Rain, pesticide and wash water must stay out of the open bore in the top of a drone's rotor hub, which turns at up to 2,500 rpm. The bore is 20 mm across for the first 3 mm below the flat top and 21 mm below that, with at least 25 mm of free depth; two screw heads, 7.6 mm across, stand on the top with their centres 18.5 mm from the axis. The closure has to go on by hand without tools and stay on in flight, and 120,000 are needed a year.

A soft plug needs no screw and no separate seal, so I mould it in TPE. Its skirt stands in the 20 mm bore. Just under the 3 mm lip a barb 21 mm across springs out into the wider bore and holds the cap. Below the barb the skirt tapers to 19.4 mm, so that a thumb can start it and push it home.

The skirt keeps the water out. It is 20.4 mm across from flange to barb, so that the bore squeezes it by 0.2 mm all round. A skirt that narrowed from 20 mm at the flange to 19.9 mm at the barb wouldn't press on the bore, and the flange can't seal in its place: the barb sits 0.1 mm below the lip, so it doesn't pull the flange down. The squeeze draws the barb in too, by up to 0.2 mm all round. At 21 mm across it still catches at least 0.3 mm of the lip; at 20.8 mm that could fall to 0.2 mm.

The flange is 29 mm across and 2 mm thick. It covers the edge of the bore and stops 0.2 mm short of the screw heads, whose inner edges lie 14.7 mm from the axis. The cap is round, so it adds no imbalance. The skirt is hollow, with a wall of 2.2 mm at the barb and 1.3 mm at the free end, soft enough for the barb to be stripped from a plain mould without slides.

CAD program (CadQuery, mm):

```python
"""Hub cap."""

import cadquery as cq

SHAFT_BORE = 20
CLAMP_LIP = 3

r, barb = SHAFT_BORE / 2, -CLAMP_LIP - 0.1

result = (
    cq.Workplane("XZ")
    # the bore squeezes the skirt by 0.2 all round, which seals it
    .polyline([(0, 2), (14, 2), (14.5, 0), (r + 0.2, 0), (r + 0.2, barb), (r + 0.5, barb), (r - 0.3, -7), (8.4, -7), (8.2, 0), (0, 0)])
    .close()
    .revolve(360, (0, 0), (0, 1))
    .faces(">Z")
    .edges()
    .fillet(1)
)
```
